Bobbins queue on a sloping track and tend to climb on each other. Something has to keep them down all the way from the feeder's rods to the nest.

Take x downhill from the nest's axis and heights from the track's floor. The track starts at x = -447. Bobbins are 8 high and arrive from rods ahead of that point, about 1 mm high and shaking. At x = -23 they enter a post with a channel 16.5 wide. The bobbin in the nest reaches back to x = -7 and is lifted 27 mm on every cycle.

The cover hangs from an upright plate 152 long, centred at x = -260, whose inner face is 24.5 mm to one side of the track's centre. That plate can be set in height. The track's side rails are 8 high. Sixty a year; dusty indoor air.

A strip of 3 mm stainless steel does this, cut by laser with one slight bend. It needs no paint that bobbins could rub off.

The strip is 14 mm wide, so it enters the post's 16.5 mm channel with 1.25 mm to spare on each side. It ends at x = -10, 3 mm short of the bobbin that is lifted. Set 1 mm above the bobbins, it leaves them free to slide but not to climb.

Uphill it runs to x = -515, 68 mm beyond the track's start, so it already covers the handover. From x = -432 this mouth rises by 5 mm and catches bobbins that arrive high or bouncing.

A tab 152 mm long reaches sideways to the plate's inner face and is welded there. It crosses the rail with the same 1 mm gap.

CAD program (FreeCAD, mm):

```python
"""Track cover. It hangs on the side plate and keeps the queue from riding up; its mouth reaches out over the bowl's rods.
x is as in the brief; z = 0 is the strip's underside, 9 above the track's floor."""

import FreeCAD as App
import Part
from FreeCAD import Vector

TRACK_START = -447
TRACK_W = 33
RAIL_T = 8
GROOVE_MOUTH = (15, 15)
SIDE_PLATE_SIZE, SIDE_PLATE_AT = (152, 64), (-260, 99)
TRACK_COVER_X = (-515, -10)
TRACK_COVER_W = 14
TRACK_COVER_T = 3


def block(x0, x1, y0, y1, z0, z1):
    return Part.makeBox(x1 - x0, y1 - y0, z1 - z0, Vector(x0, y0, z0))


def fold(path, t, width):
    """Sheet of thickness t below the path, bent up once with an inner radius of t, extruded by width towards -y."""
    first, bend, last = path
    normal = Vector(0, -1, 0)
    r0 = (bend - first).normalize().cross(normal)
    r1 = (last - bend).normalize().cross(normal)
    mitre = (r0 + r1) * (1 / (1 + r0.dot(r1)))
    centre = bend - mitre * t
    middle = (r0 + r1).normalize()

    # both sides of the bend share one centre
    a0, a1 = centre + r0 * t, centre + r1 * t
    b0, b1 = centre + r0 * (2 * t), centre + r1 * (2 * t)
    first_low, last_low = first + r0 * t, last + r1 * t
    section = Part.Wire([
        Part.LineSegment(first, a0).toShape(),
        Part.Arc(a0, centre + middle * t, a1).toShape(),
        Part.LineSegment(a1, last).toShape(),
        Part.LineSegment(last, last_low).toShape(),
        Part.LineSegment(last_low, b1).toShape(),
        Part.Arc(b1, centre + middle * (2 * t), b0).toShape(),
        Part.LineSegment(b0, first_low).toShape(),
        Part.LineSegment(first_low, first).toShape(),
    ])
    return Part.Face(section).extrude(normal * width)


(start, end), w, t, tab = TRACK_COVER_X, TRACK_COVER_W / 2, TRACK_COVER_T, SIDE_PLATE_SIZE[0] / 2
cover = fold([Vector(start, w, t + 5), Vector(TRACK_START + GROOVE_MOUTH[0], w, t), Vector(end, w, t)], t, 2 * w)
cover = cover.fuse(block(SIDE_PLATE_AT[0] - tab, SIDE_PLATE_AT[0] + tab, -TRACK_W / 2 - RAIL_T, 0, 0, t))

result = cover.removeSplitter()
Part.show(result)
```
